Two of the three lifting screws under a prober's platen can be turned alone to level it. For that, the belt pulley on the screw has to be let go and then clamped again. This nut does the clamping, from above.

The screw's end is threaded M8x0.75. On it, from below, sit a collar, the pulley and a 608 ball bearing. Datum is the bearing's upper face. The bearing's inner ring is 12.5 mm across; the outer ring starts right beside it and stands still. The platen's top is 3.5 mm above the datum, and nothing may stand out of it. Access is through a 17 mm hole in a cap. While the nut is loose, a 4 mm hexagon key in the screw's end turns the screw, so that end must stay open.

Clamped, the pulley passes about 0.04 Nm to the screw (45 N x 4.8 mm thread radius x 0.2 for slope and friction).

300 a year. Handled at set-up and seldom after.

A hexagon nut would leave little room for a socket in a 17 mm hole, so this one is round and driven from its top face. A slot 2 mm wide and 1 mm deep runs right across it. A tubular key engages the slot on both sides of the screw and leaves the middle free for the hexagon key.

The outside is 12 mm. That presses on the bearing's 12.5 mm inner ring only and cannot rub on the standing outer ring. The height is 3.2 mm, which stays 0.3 mm below the platen's top and gives about four turns of the 0.75 mm thread. That is enough for a nut that only clamps a pulley against 0.04 Nm; the platen's weight doesn't pass through it.

I turn it from 303 stainless, tap it and mill the slot. Stainless needs no plating, which would tighten so fine a thread.

The part in FreeCAD (millimetres):

```python
"""Levelling nut. Slotted for a tubular key."""

import FreeCAD as App
import Part
from FreeCAD import Vector

SMALL_BEARING = (8, 12.5, 22, 7)
LEVELLING_NUT = (12, 3.2)

d, height = LEVELLING_NUT
nut = Part.makeCylinder(d / 2, height)
nut = nut.cut(Part.makeCylinder(SMALL_BEARING[0] / 2, height))
nut = nut.cut(Part.makeBox(2 * d, 2, 1, Vector(-d, -1, height - 1)))

result = nut
Part.show(result)
```
